Design the upper bow piece of a free-flooding underwater vehicle. It should add lift. x runs aft from the tip, z up from the axis.

The skin is half an ellipsoid, 750 long and 432 in radius. Blocks behind start at x = 358. The lower bow piece's top is at z = 56 back to x = 275, where it steps down to −2.

A frame plate reaches into you from behind: front edge at x = 285, sides at y = ±240, top at z = 104. Its sides have M10 threads at x = 333, z = 94, and carry 3 mm rubber pads. From its front edge two 14 mm pins point forward at y = ±224, z = 94, to x = 219. Rubber sleeves, 24 across and 50 long, go over them.

The sea's lift turns you about the bolts with 18 N m. Depth 2,000 m. Two a year.

Lift at 2,000 m means rigid syntactic foam, and two pieces a year mean a router rather than a mould. It is painted against wear.

A recess for the plate, 486 wide and up to z = 107, leaves 3 for the pads at the sides and 3 on top. Its corners have the cutter's 11 mm radius, so I start it at x = 266, well ahead of the plate.

Two level bolts hold the piece. Their heads sit on spot faces at y = ±315, below the skin, with 72 of foam under them. The holes are 13 for M10, because the foam shrinks at depth and the plate doesn't.

Both bolts lie on one line, so alone they would let the nose tip. The sleeves go in two 24.2 blind holes, 92 ahead of that line: 18 / 0.092 = 196 N, about 98 N on each pin. The faces toward the neighbours leave gaps of 4, which drain the bow.

The part in CadQuery (millimetres):

```python
"""Upper nose."""

import cadquery as cq

HULL_R = 432
NOSE_LENGTH = 750  # half axis of the elliptic nose
SEAM = 4  # gap between blocks: the hull floods and drains through it
NOSE_SEAM = 356
NOSE_SPLIT_Z, NOSE_STEP_X = 58, 277
CUTTER_R = 11  # inside corners of pockets in the foam
BOLT_HOLE = 13
BOLT_SPOT = 28
FLANK_SEAT_Y = 315  # seat of the level bolts in nose, bow and stern
RAIL_Z = 94
NOSE_BOLT_X = 333
NOSE_TIE_Y = 224
NOSE_PAD = (32, 20, 3)  # rubber between the bow plates' ears and the nose
NOSE_BUSH = (24, 50)  # rubber round each pin, which gives as the foam shrinks
PLATE = 20
RAIL_TOP = RAIL_Z + PLATE / 2
BOW_EAR_Y = 240

ALL = (-500, 500)
NOSE_END, NOSE_ROOM_Y, NOSE_ROOM_Z = NOSE_SEAM - SEAM / 2, BOW_EAR_Y + NOSE_PAD[2], RAIL_TOP + NOSE_PAD[2]
NOSE_ROOM_X = NOSE_STEP_X - CUTTER_R


def slab(xs, ys, zs):
    size = (xs[1] - xs[0], ys[1] - ys[0], zs[1] - zs[0])
    return cq.Workplane("XY").box(*size, centered=False).translate((xs[0], ys[0], zs[0]))


def hull():
    """The upper half of the elliptic nose."""
    return (
        cq.Workplane("XY")
        .moveTo(NOSE_LENGTH, HULL_R)
        .ellipseArc(NOSE_LENGTH, HULL_R, 90, 180)
        .lineTo(NOSE_LENGTH, 0)
        .close()
        .revolve(180, (0, 0, 0), (1, 0, 0))
    )


def flank_bolt():
    """Bolt hole and its flat-bottomed pocket, on the port side."""
    seat = cq.Workplane("XZ", origin=(NOSE_BOLT_X, FLANK_SEAT_Y, RAIL_Z))
    hole = seat.circle(BOLT_HOLE / 2).extrude(FLANK_SEAT_Y - NOSE_ROOM_Y)
    pocket = seat.circle(BOLT_SPOT / 2).extrude(-100, combine=False)
    return hole.union(pocket)


def tie_hole():
    """Blind hole for a bushed pin, ending in the drill's point."""
    d, depth = NOSE_BUSH[0] + 0.2, CUTTER_R + NOSE_BUSH[1]
    return (
        cq.Workplane("XY", origin=(NOSE_STEP_X, NOSE_TIE_Y, RAIL_Z))
        .polyline([(0, 0), (0, d / 2), (-depth, d / 2), (-depth - 0.3 * d, 0)])
        .close()
        .revolve(360, (0, 0, 0), (1, 0, 0))
    )


def make_upper_nose():
    nose = hull().intersect(slab((-1, NOSE_END), ALL, (SEAM / 2, ALL[1])))
    nose = nose.cut(slab((-1, NOSE_STEP_X + SEAM / 2), ALL, (0, NOSE_SPLIT_Z + SEAM / 2)))
    room = slab((NOSE_ROOM_X, NOSE_END + 30), (-NOSE_ROOM_Y, NOSE_ROOM_Y), (0, NOSE_ROOM_Z))
    nose = nose.cut(room.edges("|Z").fillet(CUTTER_R))
    for tool in (flank_bolt(), tie_hole()):
        nose = nose.cut(tool).cut(tool.mirror("XZ"))
    return nose


result = make_upper_nose()
```
